Design the nut for a gripper's drive screw. The screw is stainless, Tr8 × 1.5, greased, and turns at up to 1,800 rpm with little load; at the moment of gripping it nearly stands still while the nut bears up to 815 N. This happens every 30 seconds, two shifts a day.

The nut sits in a sliding yoke. From the yoke's top face, Z = 0, on the screw's axis: a 10.5 mm hole goes 10 mm down, right through. Four M3 threads lie on a 16.5 mm circle, and their screw heads are 5.5 mm across and 3 mm high. Two bushes, 5.5 mm across, sit in the face at 14 mm from the axis; they must not creep out upward. A fixed 4 mm guide rod runs through each and on past the nut.

Above the face there are 7.4 mm of room before the nut meets its stop. Splash can reach it. We make 600 a year.

Wear decides the material: phosphor bronze against the stainless screw, in grease.

Thread length is limited by the room above, so the nut uses both sides of the yoke's face. It goes 6.5 mm into the hole and stands 6.5 mm above, 13 mm in all. That gives 8.7 turns with 17 mm² each, and 815 / 148 = 5.5 MPa on the flanks.

The flange is 3 mm thick and 23.5 mm across. It overlaps each bush by 0.5 mm, which keeps them in without another part, and clears the guide rods by 0.25 mm. Above it a 10.5 mm collar carries the thread on between the four screw heads, 0.25 mm clear of them.

The nut is turned. Pilot, flange face and thread are cut in one chucking, so the nut stands square in the yoke and doesn't bind on the screw.

The model, in CadQuery:

```python
"""Lead nut. Its origin lies on the screw's axis, 5 mm below the yoke's top face; Z points up."""

from math import radians, tan
import cadquery as cq

SLIP = 0.03  # off a shaft that slides into its hole
EDGE = 0.4
LEAD = 1.5
NUT_BORE = 6.5
NUT_ROOT = 8.3
FLANK = 15
NUT_TIP = 0.48
NUT_D, NUT_FLANGE_D, NUT_FLANGE_T, NUT_COLLAR_H, NUT_SINK, NUT_PCD = 10.5, 23.5, 3, 3.5, 6.5, 16.5
YOKE_H = 10
SCREWS = {2: (0.4, 2.2, 3.8, 1.5), 3: (0.5, 3.4, 5.5, 2.5), 4: (0.7, 4.5, 7, 3), 6: (1, 6.6, 10, 5)}


def half_section(*points):
    """The section of a round piece, as (diameter, z)."""
    return cq.Workplane("XZ").polyline([(d / 2, z) for d, z in points]).close()


def thread_groove(root_d, past_d, tip):
    """One turn of a trapezoidal groove, starting on +X at z = 0."""
    wide = tip / 2 + abs(past_d - root_d) / 2 * tan(radians(FLANK))
    turn = cq.Wire.makeHelix(LEAD, LEAD, root_d / 2)
    section = half_section((root_d, -tip / 2), (past_d, -wide), (past_d, wide), (root_d, tip / 2))
    return section.sweep(cq.Workplane(obj=turn), isFrenet=True)


def thread_turns(low, high, start):
    return [start + k * LEAD for k in range(int((low - start) // LEAD) - 1, int((high - start) // LEAD) + 2)]


seat = YOKE_H / 2
low, back = seat - NUT_SINK, seat + NUT_FLANGE_T
nut = half_section(
    (NUT_BORE, low), (NUT_D - 2 * EDGE, low), (NUT_D - SLIP, low + EDGE), (NUT_D - SLIP, seat), (NUT_FLANGE_D, seat),
    (NUT_FLANGE_D, back), (NUT_D, back), (NUT_D, back + NUT_COLLAR_H), (NUT_BORE, back + NUT_COLLAR_H),
).revolve(360, (0, 0, 0), (0, 1, 0))

groove = thread_groove(NUT_ROOT, NUT_BORE - 0.4, NUT_TIP)
for z in thread_turns(low, back + NUT_COLLAR_H, 0):
    nut = nut.cut(groove.translate((0, 0, z)))

screw_holes = (
    cq.Workplane("XY", origin=(0, 0, back))
    .polarArray(NUT_PCD / 2, 45, 360, 4)
    .circle(SCREWS[3][1] / 2)
    .extrude(-NUT_FLANGE_T)
)

result = nut.cut(screw_holes)
```
